Under the ram of a 25 kN bench crimping press, a rotating die holder needs a seat that passes on the full thrust, lets the holder click round in steps of 22.5° and can be locked from the front with a key. The ram's foot, 35 mm across, has a socket 24 mm wide and 12.5 mm deep with an M6 thread in its floor, and a 3 mm pin that stands out 2 mm, 15 mm to the left of the axis as seen from the front; chamfers leave the foot flat from 25 to 34.4 mm across. The holder's back face, 45 mm across, lies 25 mm below the ram's foot, and from it rises a spigot, 18 mm in diameter and 11 mm long, whose groove is 5.2 mm wide, 15 mm across its floor, centred 5 mm from that face and dimpled for a 3 mm ball; yearly need is 300.

Since both neighbours are round and share one axis, the seat is a turned piece: a 45 x 25 mm disc with a spigot for the ram and a socket for the holder. I use heat-treated 42CrMo4 bar, blackened.

- **Thrust:** it passes through flat faces, never through the spigots. The spigot is 12 mm long in a 12.5 mm socket, and the holder's socket is 11.5 mm deep for 11 mm. On the ram's foot about 430 mm² remain: 25,000 / 430 = 58 N/mm².
- **Fixing:** one M6 screw on the axis. Its head sinks into an 11 mm bore, below the floor of the holder's socket.
- **Direction:** a 3.1 mm hole, 2.5 mm deep, fits over the ram's pin, so the seat can't turn and its lock screw always faces the front.
- **Holder:** one M5 thread runs right across, 5 mm from the lower face. The front half takes a set screw that locks and carries the holder, the rear half a ball plunger for the steps. Both work in the same groove, so one cross hole serves both.

The part in build123d (millimetres):

```python
"""Upper seat, drawn upside down: z = 0 bears on the ram's foot, +z runs down to the holder, -y faces the front, +x the left."""

from math import radians, sin, tan
from build123d import *

BACK = (0, 1, 0)
UP = (0, 0, 1)
DOWN = (0, 0, -1)
STANDS = (Align.CENTER, Align.CENTER, Align.MIN)
CLEAR = {3: 3.4, 4: 4.5, 5: 5.5, 6: 6.6, 8: 9}
RUN = 0.04
EDGE = 0.5
HOLDER_D = 45
UPPER_SEAT_H = 25
GROOVE_Z = -5
SEAT_SPIGOT_D, SEAT_SPIGOT_L, SEAT_SCREW_Z, SEAT_PIN_R = 24, 12, -6, 15
SEAT_HEAD_ROOM, SEAT_PIN_HOLE, SOCKET_SPARE = 11, 3.1, 0.5
HOLDER_SPIGOT_D = 18
HOLDER_SPIGOT_L = 11


def rounded(corners):
    """A face through corners (x, y) or (x, y, radius)."""
    points, stops = [Vector(c[0], c[1]) for c in corners], []
    for k, corner in enumerate(corners):
        here, radius = points[k], corner[2] if len(corner) > 2 else 0
        back, on = (points[k - 1] - here).normalized(), (points[(k + 1) % len(points)] - here).normalized()
        half = radians(back.get_angle(on)) / 2
        crown = here + (back + on).normalized() * (radius / sin(half) - radius) if radius else None
        stops.append((here + back * (radius / tan(half)), crown, here + on * (radius / tan(half))))
    edges = []
    for k, (start, crown, end) in enumerate(stops):
        if (start - stops[k - 1][2]).length > 1e-6:
            edges.append(Edge.make_line(stops[k - 1][2], start))
        if crown is not None:
            edges.append(Edge.make_three_point_arc(start, crown, end))
    face = Face(Wire(edges))
    return face if face.normal_at().Z > 0 else -face


def turned(profile, mode=Mode.ADD):
    """Revolves (r, z) or (r, z, corner radius) about z."""
    revolve(Plane.XZ * rounded(profile), Axis.Z, mode=mode)


def facing(point, way, x_way=None):
    """The place whose z runs that way."""
    return Plane(point, x_dir=x_way, z_dir=way).location


def bore(points, way, d, depth):
    """Flat-bottomed or through holes from points on a face."""
    with Locations(*[facing(p, way) for p in points]):
        Cylinder(d / 2, depth, align=STANDS, mode=Mode.SUBTRACT)


def sink(points, way, d, angle=90):
    with Locations(*[facing(p, way) for p in points]):
        Cone(d / 2, 0, d / 2 / tan(radians(angle / 2)), align=STANDS, mode=Mode.SUBTRACT)


def drill(points, way, d, depth):
    """Blind holes that end in the drill's point."""
    bore(points, way, d, depth)
    sink([Vector(p) + Vector(way) * depth for p in points], way, d, 118)


height = UPPER_SEAT_H

spigot = (SEAT_SPIGOT_D - RUN) / 2
with BuildPart() as seat:
    Cylinder(HOLDER_D / 2, height, align=STANDS)
    chamfer(seat.edges().filter_by(GeomType.CIRCLE), EDGE)
    turned([(0, 0), (spigot, 0), (spigot, EDGE - SEAT_SPIGOT_L), (spigot - EDGE, -SEAT_SPIGOT_L), (0, -SEAT_SPIGOT_L)])
    bore([(0, 0, height)], DOWN, HOLDER_SPIGOT_D, HOLDER_SPIGOT_L + SOCKET_SPARE)
    sink([(0, 0, height)], DOWN, HOLDER_SPIGOT_D + 1)
    bore([(0, 0, SEAT_SCREW_Z)], UP, SEAT_HEAD_ROOM, height)
    Hole(CLEAR[6] / 2)
    bore([(0, -HOLDER_D / 2, height + GROOVE_Z)], BACK, 5, HOLDER_D)
    drill([(SEAT_PIN_R, 0, 0)], UP, SEAT_PIN_HOLE, 2.5)

result = seat.part
```
